Beside the fuse door of a 10 kV switch room, this screen keeps the fitter from live parts and houses two switch handles. Datum: front edge of the door's jamb, at the floor; x away from the door, y inward, z up.

- It reaches a post at x = 395 to 433, whose back is y = 0, and a hood at z = 1884.
- Discs of 66 mm radius turn about axles at y = 44, z = 657 and 1383.
- Their rods, 30 x 8 mm, run inward at x = 96 to 104. Their centres move between z = 644 and 679, and 1396 and 1430.
- A 9.5 mm bearing plate at x = 73 to 82.5 brings in 1.3 kN from a rod (250 N x 263 / 50.7 mm). Two cross tubes stiffen the back.
- The door's 3 mm lock cam enters 11 mm at y = 25 to 28, z = 1009, sweeping 33 mm up or down.
- A 16 mm plunger emerges forward at x = 18, z = 657, from a housing 32 mm wide.
- Quantity: 150 a year.

A deep channel does both jobs: its back is the barrier and its hollow takes the handles' gear. It is 1.9 mm DC01 sheet, laser-cut with all its openings and then folded, 415 mm wide and 1884 mm high.

The discs set the depth. They reach 44 + 66 = 110 mm inward, and the back's inner face lies at 115 mm. The far side ends behind the post, where it can be welded.

The 1.3 kN of a rod would bend a plain sheet. The cross tubes carry it to the two deep folds, which act as upright beams.

Each rod has a slot of 14 x 110 mm, which leaves about 20 mm above and below its sweep and keeps the opening narrow. A slot of 9 x 80 mm in the jamb takes the lock cam, whichever way it turns.

At the jamb the sheet returns as a 34 mm lip. It covers the plunger's housing, and a 17.5 mm hole lets the plunger out.

The part in build123d (millimetres):

```python
"""Drive screen."""

from math import cos, radians, sin
from build123d import *

INCH = 25.4
SHEET = 1.9
PLATE = 3.04
FLAT_5 = 4.76
FLAT_6 = 6.35
FLAT_10 = 9.53
FLAT_13 = 12.7
TUBE = 1.5 * INCH
CLEAR = {5: 5.5, 6: 6.6, 8: 9, 10: 11, 12: 13.5, 16: 17.5, 20: 21}
LENGTH = 3200
BASE_H = 3.25 * INCH
FLOOR = BASE_H + PLATE
OPENING = 805  # half the doorway at each end
FLANGE = 30
LEAF_DEPTH = 25
LOCK_Z = 1095
BUSHING_X = -1100
HV_BAR_T = FLAT_5
INSULATOR_H = 130
POLE_X = BUSHING_X + FLAT_6 / 2 + HV_BAR_T  # heads of the insulators
BEAM_X = POLE_X + INSULATOR_H
CONTACT_AT = 60
CONTACT_OUT = 35
BLADE_L = 300
FUSE_BODY = 292
FUSE_CAP_L = 33
CLIP_AT = 65
TOP_Z = 1690
PIVOT = (POLE_X - CONTACT_OUT, TOP_Z - CONTACT_AT - BLADE_L)
MIDDLE_Z = PIVOT[1] - CONTACT_AT
LOW_Z = MIDDLE_Z - 2 * CLIP_AT - FUSE_BODY - FUSE_CAP_L
CHEEK_Y = 460
CHEEK_T = FLAT_10
SHAFT_X = BEAM_X + 38
HANDLE_SWING = 150
EARTH_CLOSED = 150
EARTH_ROD_SLOPE = -20
EARTH_BLADE_R = (PIVOT[0] - SHAFT_X) / cos(radians(EARTH_CLOSED))
MAIN_SHAFT = (SHAFT_X, 1400)
EARTH_SHAFT = (SHAFT_X, LOW_Z - CONTACT_AT - EARTH_BLADE_R * sin(radians(EARTH_CLOSED)))
CRANK_T = FLAT_13
QUADRANT_R = 95
QUADRANT_SWING = 62
DISC_PIN_R = QUADRANT_R * sin(radians(QUADRANT_SWING / 2)) / sin(radians(HANDLE_SWING / 2))
BUSH_FLANGE = 3
END_PLAY = 0.3
CRANK_Y = CHEEK_Y + CHEEK_T + BUSH_FLANGE + END_PLAY + CRANK_T  # outer faces of toggle cranks, quadrants and discs
SCREEN_IN, SCREEN_HALF, SCREEN_TOP, NICHE_IN, HANDLE_IN = FLANGE + TUBE, 390, 1970, 185, 112
NICHE_LIP = 34
HANDLE_X = HANDLE_IN - LENGTH / 2
ROD_WINDOW = (14, 110)
ROD_WINDOW_RISES = (28, 3)
CAM_WINDOW = (9, 80)
LATCH_BARREL = 1.25 * INCH
LATCH_BORE = 16
HANGING = (Align.CENTER, Align.CENTER, Align.MAX)


def outline(points, radius=0):
    """A polygon that faces +z, its corners rounded if a radius is given."""
    clockwise = sum(a[0] * b[1] - b[0] * a[1] for a, b in zip(points, [*points[1:], points[0]])) < 0
    with BuildSketch() as sketch:
        Polygon(*(points[::-1] if clockwise else points), align=None)
        if radius:
            fillet(sketch.vertices(), radius)
    return sketch.sketch


def beside(points, by):
    """The line that runs to the left of the one through the points."""
    ways = [(Vector(b) - Vector(a)).normalized() for a, b in zip(points, points[1:])]
    normals = [Vector(-way.Y, way.X) for way in ways]
    pairs = zip([normals[0], *normals], [*normals, normals[-1]])
    return [tuple(Vector(p) + (m + n) * (by / (1 + m.dot(n))))[:2] for p, (m, n) in zip(points, pairs)]


def folded(points, t, radius=None):
    """Section of a sheet folded at the points; the metal lies to their left. The inside radius is one thickness unless given."""
    radius, left = radius or t, beside(points, t)
    with BuildSketch() as sketch:
        add(outline([*points, *left[::-1]]))
        for a, b, c, twin in zip(points, points[1:], points[2:], left[1:]):
            turns_left = (Vector(b) - Vector(a)).cross(Vector(c) - Vector(b)).Z > 0
            inner, outer = (twin, b) if turns_left else (b, twin)
            fillet(sketch.vertices().sort_by_distance((*inner, 0))[0], radius)
            fillet(sketch.vertices().sort_by_distance((*outer, 0))[0], radius + t)
    return sketch.sketch


def holes(d, points, plane=Plane.XY, depth=None):
    """Holes at points of a plane: through, or so deep under it."""
    with Locations(*[plane * Pos(*point) for point in points]):
        if depth:
            Cylinder(d / 2, depth, align=HANGING, mode=Mode.SUBTRACT)
        else:
            Hole(d / 2)


def windows(width, height, points, plane=Plane.XY, depth=FLAT_13, radius=0):
    """Rectangular openings at points of a plane, cut to both sides of it."""
    with BuildSketch() as sketch:
        RectangleRounded(width, height, radius) if radius else Rectangle(width, height)
    punch = extrude(Plane.XY.offset(-depth) * sketch.sketch, 2 * depth, mode=Mode.PRIVATE)
    with Locations(*[plane * Pos(*point) for point in points]):
        add(punch, mode=Mode.SUBTRACT, clean=False)


def turn(point, by, about=(0, 0)):
    """A point given from a centre, turned about it by degrees."""
    c, s = cos(radians(by)), sin(radians(by))
    return (about[0] + point[0] * c - point[1] * s, about[1] + point[0] * s + point[1] * c)


def drive(shaft, slope, side):
    """A handle's axle and the length of its rod, for a quadrant that points up (1) or down (-1) at mid stroke."""
    offset = side * QUADRANT_R * cos(radians(QUADRANT_SWING / 2)) - DISC_PIN_R * cos(radians(HANDLE_SWING / 2))
    length = (turn((0, offset), slope, shaft)[0] - HANDLE_X) / cos(radians(slope))
    return turn((-length, offset), slope, shaft), length


MAIN_AXLE, MAIN_ROD_L = drive(MAIN_SHAFT, 0, 1)
EARTH_AXLE, EARTH_ROD_L = drive(EARTH_SHAFT, EARTH_ROD_SLOPE, -1)


def niche():
    """Adds a deep channel that closes the doorway beside the fuse door; z = 0 is half its height."""
    points = [(OPENING, SCREEN_IN), (OPENING, NICHE_IN), (SCREEN_HALF, NICHE_IN), (SCREEN_HALF, SCREEN_IN), (SCREEN_HALF + NICHE_LIP, SCREEN_IN)]
    extrude(folded([(x - SCREEN_HALF, y - SCREEN_IN) for x, y in points], SHEET), (SCREEN_TOP - FLOOR) / 2, both=True)


x, z = CRANK_Y + 3 - SCREEN_HALF, (SCREEN_TOP + FLOOR) / 2
rods = [(x, axle[1] + rise - z) for axle, rise in zip((MAIN_AXLE, EARTH_AXLE), ROD_WINDOW_RISES)]
with BuildPart() as screen:
    niche()
    windows(*ROD_WINDOW, rods, Plane.XZ.offset(SCREEN_IN - NICHE_IN), radius=4)
    windows(*CAM_WINDOW, [(LEAF_DEPTH + 4, LOCK_Z - z)], Plane.YZ, radius=2)
    holes(CLEAR[LATCH_BORE], [(SHEET + LATCH_BARREL / 2, EARTH_AXLE[1] - z)], Plane.XZ, SHEET)

result = screen.part
```
